Stop the battery rattling in a robot vacuum. The pack is a 200 g shrink-wrapped block, 38 mm fore and aft and 70 mm across, put in from below into a pocket 40 x 73 mm. Its long top edges are rounded to 9.3 mm, so the flat on top is 19.4 mm wide. With the cover closed, 1.5 mm remains between that flat and the pocket's roof. Take the pack's centre as datum: the leads leave from its front face, 19 mm ahead, and need the room there clear.

The pad must stay in the pocket when the pack is changed, and hold the pack down through sills, knocks and being turned over. It sees the pack's warmth, and no water. 300,000 a year.

Foam suits a gap that varies with the shrink wrap and the mouldings. It comes as self-adhesive sheet, so the pad is simply die-cut and stuck to the pocket's roof, where it stays when the pack comes out.

A 2 mm sheet in the 1.5 mm gap is squeezed by 25%: enough to keep contact, yet the cover still closes by hand. The pad is 20 mm wide, to match the flat on top of the pack, and ends 9 mm short of the front face, clear of the leads. At 56 mm long it stops 7 mm short of each end of the pack.

Turned over, the pack's 2 N spreads over 1,120 mm², only 1.8 kPa. A knock multiplies this: at 5 g, assumed here for sills and bumps, it takes 10 N to hold the pack, or about 9 kPa. The foam grade has to press harder than that at 25% squeeze, which is to be checked on samples, both new and after some weeks squeezed at the pack's warmth, since foam takes a set. The 2 mm corner radii keep the adhesive from lifting at a point.

CAD program (CadQuery, mm):

```python
"""Battery pad. x points forward, z up; the origin lies on the pad's underside, straight above the pack's centre. The top face is the sticky one."""

import cadquery as cq

result = cq.Workplane("XY").box(20, 56, 2, centered=(True, True, False)).edges("|Z").fillet(2)
```
